- Carries the two wheel arms on the right of a rover and joins them to a pivot shaft.
- Datum: outer face of the shaft's collar; distances run outward, mm.
- Shaft head: 17.05 mm, knurled, with a 16.95 mm lead, ending at 14.5. Its 3 mm key spans 3.5 to 13.5, stands 1.2 proud, and leans 6° toward the nose from the hub's upright.
- A felt ring of 21.7 mm bore runs on the hub from 0.5 to 4.5; the fixed housing ends at 4.5.
- Arms: 20 mm stubs, welded on, centred at 19.5, pointing fore and aft and 14° below level. Each brings a six-wire lead, which passes a rubber bush (7 mm bore, 9 mm outside, 5 long) glued into the hub's wall, and turns into the shaft's 9 mm bore.
- A dust cap closes the outer end: 21.9 mm spigot, 3 long, four M2 screws on a 31.5 circle.
- Torque: 15 N·m about the shaft.
- Five a year.

Everything but the arms is round about one axis, so I turn the hub from 6061, which also welds to the stubs. The keyway is broached.

The 17 mm bore is 14.5 mm long and presses onto the knurl. Beyond the shaft's end it opens to 22 mm, a chamber where the leads turn from the arms into the shaft. They enter through two 9 mm holes at 19.5 mm, which take the rubber bushes that keep the leads off the metal's edges. The neck is 23 mm, which squeezes the felt, and the 28 mm barrel starts at 6.5, 2 mm clear of the housing. A 36 mm rim at the end gives the M2 threads metal.

The keyway leans 6°, so the arms can go on at one angle only. It leaves 1.5 mm of neck above its corners. On the key alone, 15 N·m would press 15,000 / 9.1 / (1.2 × 7) ≈ 200 MPa. Welding softens this alloy, so the knurl must take a share, and the joint needs a torque test.

CAD program (FreeCAD, mm):

```python
"""Right rocker hub."""

import math
import FreeCAD as App
import Part
from FreeCAD import Vector


def bolt_circle(diameter, angles):
    return [(diameter / 2 * math.cos(math.radians(a)), diameter / 2 * math.sin(math.radians(a))) for a in angles]


DROOP = 14
RAKE = 6
ARM_ANGLES = (-DROOP, 180 + DROOP)
SHAFT_HEAD = 17
SHAFT_X = (13.6, 118)
KEY = 3
KEYWAY = 1.4
HUB_BORE = 22
HUB_D = 28
HUB_NECK = 23
HUB_X = (103.5, 110, 141)
CAP_D = 36
CAP_SCREWS = bolt_circle(31.5, range(0, 360, 90))
ARM_X = 123
WIRE_HOLE = 9


def half_section(*corners, start=0):
    """The section of a turned piece from (diameter, station) corners; a third number is a chamfer."""
    spots, points = [Vector(c[0] / 2, 0, c[1] - start) for c in corners], []
    for k, (spot, corner) in enumerate(zip(spots, corners)):
        beside = (spots[k - 1], spots[(k + 1) % len(spots)])
        points += [spot + (other - spot).normalize() * corner[2] for other in beside] if len(corner) > 2 else [spot]
    return Part.Face(Part.makePolygon([*points, points[0]]))


def make_left_rocker_hub():
    """The keyway sets the body's rake."""
    neck, inner, outer = HUB_X
    section = half_section((SHAFT_HEAD, neck, 0.4), (HUB_NECK, neck, 0.5), (HUB_NECK, inner), (HUB_D, inner, 0.5), (HUB_D, outer - 4),
                           (CAP_D, outer - 4, 0.3), (CAP_D, outer, 0.3), (HUB_BORE, outer, 0.4), (HUB_BORE, SHAFT_X[1]), (SHAFT_HEAD, SHAFT_X[1]),
                           start=neck)
    hub = section.revolve(Vector(0, 0, 0), Vector(0, 0, 1), 360)
    for a in ARM_ANGLES:
        outward = Vector(math.cos(math.radians(a)), math.sin(math.radians(a)), 0)
        hub = hub.cut(Part.makeCylinder(WIRE_HOLE / 2, HUB_D, Vector(0, 0, ARM_X - neck), outward))
    for x, y in CAP_SCREWS:
        hub = hub.cut(Part.makeCylinder(2 / 2, 4, Vector(x, y, outer - neck - 4)))
    keyway = Part.makeBox(KEY + 0.02, SHAFT_HEAD / 2 + KEYWAY, SHAFT_X[1] - neck, Vector(-KEY / 2 - 0.01, 0, 0))
    keyway.rotate(Vector(0, 0, 0), Vector(0, 0, 1), RAKE)
    return hub.cut(keyway)


def make_right_rocker_hub():
    return make_left_rocker_hub().mirror(Vector(0, 0, 0), Vector(1, 0, 0))


result = make_right_rocker_hub()
Part.show(result)
```
